In a milk separator's drum, ten thin conical discs lie on each other and milk flows between them. They come in two patterns that alternate. Design the first; the second will be derived from it.

The discs lie on a cone that falls 50 degrees from the horizontal, with a flat top out to radius 16. They slide down over a three-sided guide: flats 9.5 from the axis, corners rounded to 7. Milk rises from below at radius 22, at three places in line with the flats. Cream must be able to climb close along the guide.

Keep 0.4 mm between neighbours, measured square to the cone. All ten with their gaps must fit in 16 mm along the axis. The drum's wall is at radius 50, and at least 6 mm beside it stays free for dirt.

The stack is clamped with about 50 N and spins at 10,500 rpm. It is washed daily. 50,000 a year.

Sixteen millimetres for ten discs settles the sheet. At 0.6 thick and 0.4 apart, one pitch is 1.0 / cos 50 = 1.56, or 15.6 for the stack; 0.7 sheet would need 17.1. I take aluminium 3003-H14, which presses well and resists milk. Spinning stresses it to only about 2730 x 1100² x 0.0428² = 6.1 MPa.

The gap comes from the disc itself. Six shallow domes stand 0.4 proud of its top, three at radius 23 and three at 36. They lie 30 degrees to either side of the feed holes, so a mirrored second pattern has smooth sheet above each dome and the two can't nest.

The disc's underside ends at radius 42 and its top edge, 0.6 / sin 50 further out, at 42.8, which leaves 7.2 for dirt. Its centre hole follows the guide with 0.15 of play. Three notches widen it to radius 13 for the cream, and three 5 mm holes let milk rise. At this volume it is blanked and pressed, and pierced after forming so that the holes stay true.

The model, in OpenSCAD:

```openscad
// Disc A.

$fn = 96;

SLOPE = 50;
APEX = 66;
GUIDE_FLAT = 9.5;
GUIDE_CORNER = 7;
GUIDE_PLAY = 0.15;
NOTCH_AT = 10;
NOTCH_D = 6;
DISC_R = 42;
DISC_HUB = 16;
DISC_T = 0.6;
DISC_GAP = 0.4;
RISER_AT = 22;
RISER_D = 5;
DIMPLE_AT = [23, 36];
DIMPLE_R = 7;
DIMPLE_TURN = 30;
TAN = tan(SLOPE);
SIN = sin(SLOPE);
HUB_Z = APEX - DISC_HUB * TAN;
HUB_FILLET = 2;
DISC_FN = 192;
eps = 0.01;

// The point at radius r of the drum's cone.
function on_cone(r) = [r, APEX - r * TAN];

// Points of an arc about the origin.
function arc(r, from, to) = [for (a = [from:5:to]) r * [cos(a), sin(a)]];

// Stands children on the cone at radius r, with z along its normal.
module cone_plane(r) {
    translate([r, 0, on_cone(r)[1]])
        rotate([0, SLOPE, 0])
            children();
}

// Three copies of a body, evenly turned about the axis.
module three(angle = 0) {
    for (i = [0:2])
        rotate([0, 0, angle + i * 120])
            children();
}

// The guide's rounded triangle, as a prism up to the apex.
module guide_section(play = 0) {
    rotate([0, 0, 180])
        linear_extrude(APEX)
            offset(r = GUIDE_CORNER + play)
                circle(r = 2 * (GUIDE_FLAT - GUIDE_CORNER), $fn = 3);
}

// A spherical cap, from latitude 50 up to the pole.
module dome(radius) {
    rotate_extrude()
        polygon(concat([[0, radius * sin(50)]], arc(radius, 50, 90)));
}

// The six domes that stand on a disc's underside, or lifted by its thickness on its top.
module dimples(turn, lift) {
    for (i = [0, 1])
        three(i == 0 ? turn : -turn)
            cone_plane(DIMPLE_AT[i])
                translate([0, 0, DISC_GAP - DIMPLE_R])
                    dome(DIMPLE_R + lift);
}

// All that lies under a disc's underside, or under its top.
// The cone runs on past the rim by extra, measured along the radius.
module disc_form(turn, lift, extra = 0) {
    hub_r = DISC_HUB + lift * tan(SLOPE / 2);
    hub_z = HUB_Z + lift;
    rim = on_cone(DISC_R + extra);
    rim_r = rim[0] + lift / SIN;
    rim_z = rim[1];
    fillet = HUB_FILLET + lift;
    fillet_centre = [hub_r - fillet * tan(SLOPE / 2), hub_z - fillet];

    rotate_extrude($fn = DISC_FN)
        polygon(concat(
            [[0, rim_z], [rim_r, rim_z]],
            [for (p = arc(fillet, 90 - SLOPE, 90)) fillet_centre + p],
            [[0, hub_z]]
        ));
    dimples(turn, lift);
}

turn = DIMPLE_TURN;

difference() {
    disc_form(turn, DISC_T);
    disc_form(turn, 0, eps);

    guide_section(GUIDE_PLAY);

    // cream rises here
    three()
        translate([NOTCH_AT, 0, 0])
            cylinder(d = NOTCH_D, h = APEX);

    // milk rises here
    three()
        cone_plane(RISER_AT)
            cylinder(d = RISER_D, h = 4, center = true);
}
```
